A rivet nut plier must open by itself after each squeeze. Positions are from the pivot, handles shut.

- The lever is a channel, 11.2 mm wide inside, the inner face of its back 19 mm above the pivot, with corner radii of 2.5 mm. A 6 mm dowel crosses it, 15.5 mm behind and 1.5 mm below the pivot. A 6 mm screw stands midway across the lever, 30 mm behind.
- The body's floor lies 16.5 mm below the pivot and is clear from 60 to 80 mm behind it.
- The lever opens 30 degrees, and closes 6 degrees past shut when the stroke stop is removed.
- The lever's weight gives about 0.13 N·m about the pivot. The handles must still be pushed apart when fully open.
- The spring may add at most 10 N at the hand, 147 mm behind the pivot.
- 20,000 cycles; 50,000 springs a year.

A dowel between two channels suits a torsion spring: the coil sits on the dowel and one leg presses on each handle. A compression spring would have to stand between the handles and bend as they swing.

I coil 1.5 mm spring wire to a mean diameter of 8.2 mm, which leaves 6.7 mm inside, loose on the dowel even as it winds tighter. About 5.3 turns at 1.6 mm pitch take 10 mm of the 11.2 mm width, so the legs pass on either side of the screw. The legs are 60 mm long. One rests on the body's floor, the other in the corner of the lever's back.

Counting the legs' own bending, the rate is about 4.7 N·mm per degree. As the coil sits behind the pivot, the 30 degrees of swing wind it by 38. With 35 degrees of preload its own moment is 0.17 N·m open and 0.34 N·m shut. The floor's push on the lower leg acts 70 to 74 mm from the pivot but only 56 to 58 mm from the coil, which makes 0.21 N·m open and 0.44 N·m shut about the pivot, so the hand feels about 3 N. The wire's nominal bending stress shut is 1040 MPa. It is stress relieved and blackened.

The model, in CadQuery:

```python
"""Spring, drawn as fitted with the handles open; free, its legs stand 35 degrees further apart.

The origin is the middle of the coil, whose axis is z; the lower leg points to +Y.
"""

from math import acos, atan2, cos, degrees, hypot, radians, sin
import cadquery as cq

OPEN = 30  # swing of the lever
SHEET = 2
LEVER_SHEET = 2.5
BODY_PIVOT = 18.5
LEVER_PIVOT = 21.5
WIRE, COIL_R, COIL_PITCH = 1.5, 4.1, 1.6
COIL_TURNS = 5
LEG = 60
LEG_LIFT = 0.5
DOWEL_AT = (15.5, -1.5)
DOWEL_D = 6


def leg_angle(gap):
    """Of a spring leg whose tip lies on a face at gap from the coil's centre."""
    return degrees(atan2(LEG, COIL_R) - acos((gap - WIRE / 2) / hypot(LEG, COIL_R)))


COIL = cq.Vector(DOWEL_AT[0] + COIL_R - (WIRE + DOWEL_D) / 2, DOWEL_AT[1])
COIL_OPEN_Y = COIL.x * sin(radians(OPEN)) + COIL.y * cos(radians(OPEN))
LOW_LEG = -leg_angle(COIL_OPEN_Y + BODY_PIVOT - SHEET)
HIGH_LEG = OPEN + leg_angle(LEVER_PIVOT - LEVER_SHEET - LEG_LIFT - COIL.y)
WOUND = 360 * COIL_TURNS + 180 + LOW_LEG - HIGH_LEG
COIL_L = COIL_PITCH * WOUND / 360
TURNS = cq.Wire.makeHelix(
    COIL_PITCH, COIL_L, COIL_R, center=cq.Vector(0, 0, -COIL_L / 2), lefthand=True
)

# ends of the coil and tips of the legs, which leave it at a tangent
S, C = sin(radians(WOUND)), cos(radians(WOUND))
LOW_END = cq.Vector(COIL_R, 0, -COIL_L / 2)
HIGH_END = cq.Vector(COIL_R * C, -COIL_R * S, COIL_L / 2)
LOW_TIP = LOW_END + cq.Vector(0, LEG, 0)
HIGH_TIP = HIGH_END + cq.Vector(-LEG * S, -LEG * C, 0)

path = cq.Wire.assembleEdges(
    [
        cq.Edge.makeLine(LOW_TIP, LOW_END),
        *TURNS.Edges(),
        cq.Edge.makeLine(HIGH_END, HIGH_TIP),
    ]
)

spring = (
    cq.Workplane("XZ", origin=LOW_TIP.toTuple())
    .circle(WIRE / 2)
    .sweep(path, isFrenet=True, transition="transformed")
)

result = spring
```
